A small walking machine has a rocking member in each leg that turns the pull of one link into the swing of another.
- Datum: the hip pivot, a bush with a Ø3.94 spigot. The member rocks 52° on it, in a gap 1.2 mm wide.
- Two M2.5 screws are clamped to the member, each 22.5 mm from the hip and 31.5 mm from the other. Their washers are Ø6.
- Load: up to 6 N at any pin.
- Oil, condensate and table dust.
- 800 a year.

The three pin distances fix an angle of about 89° at the hip, and the piece has to hold it. A flat plate does that with no joint. It is laser-cut from 1 mm stainless 304, which leaves 0.2 mm of play in the gap and doesn't rust in wet steam.

The hip eye is reamed to Ø4.0, so it turns on the spigot with 0.06 mm of play. The other two holes are Ø2.6 clearance holes, because their screws are clamped and don't turn in the plate.

Each corner is a 3 mm round, the size of the washers. This leaves 1 mm of metal round the hip eye, or 2 mm² across both sides: 6/2 = 3 MPa. Tangent arcs join the corners. The two edges that meet at the hip are hollow, and the long edge opposite bulges slightly.

The part in CadQuery (millimetres):

```python
"""Triangle. Rocks on the hip; its top and knee holes take clamped screws."""

from math import sqrt
import cadquery as cq

SHEET = 1
CLEAR_M25 = 2.6
ARM_L = 22.5
TRIANGLE_SPAN = 31.5
EYE_R, EYE_D = 3, 4
TRIANGLE_ARCS = (-26, 110, -80)


def meet(a, from_a, b, from_b, hand):
    """The point at those distances from a and b, left (1) or right (-1) of the line from a to b."""
    span = (b - a).Length
    way, along = (b - a) / span, (from_a ** 2 - from_b ** 2 + span ** 2) / (2 * span)
    return a + way * along + cq.Vector(-way.y, way.x) * hand * sqrt(from_a ** 2 - along ** 2)


def blended(rounds, arcs):
    """An outline bounded by rounds (centre, radius), counter-clockwise, each joined to the next by a tangent arc; hollow radii are negative."""
    chain = []
    for (a, ra), (b, rb), r in zip(rounds, rounds[1:] + rounds[:1], arcs):
        centre = meet(a, abs(r - ra), b, abs(r - rb), 1 if r > 0 else -1)
        chain += [(a + (a - centre) * ra / (r - ra), r), (b + (b - centre) * rb / (r - rb), rb)]
    outline = cq.Workplane("XY").moveTo(chain[0][0].x, chain[0][0].y)
    for (_, r), (end, _) in zip(chain, chain[1:] + chain[:1]):
        outline = outline.radiusArc((end.x, end.y), -r)
    return outline.close()


HIP, KNEE = cq.Vector(0, 0), cq.Vector(ARM_L, 0)
TRIANGLE_TOP = meet(HIP, ARM_L, KNEE, TRIANGLE_SPAN, 1)

triangle = (
    blended([(HIP, EYE_R), (KNEE, EYE_R), (TRIANGLE_TOP, EYE_R)], TRIANGLE_ARCS)
    .extrude(SHEET)
    .faces(">Z")
    .workplane(origin=(0, 0, 0))
    .hole(EYE_D)
    .pushPoints([(ARM_L, 0), (TRIANGLE_TOP.x, TRIANGLE_TOP.y)])
    .hole(CLEAR_M25)
)

result = triangle
```
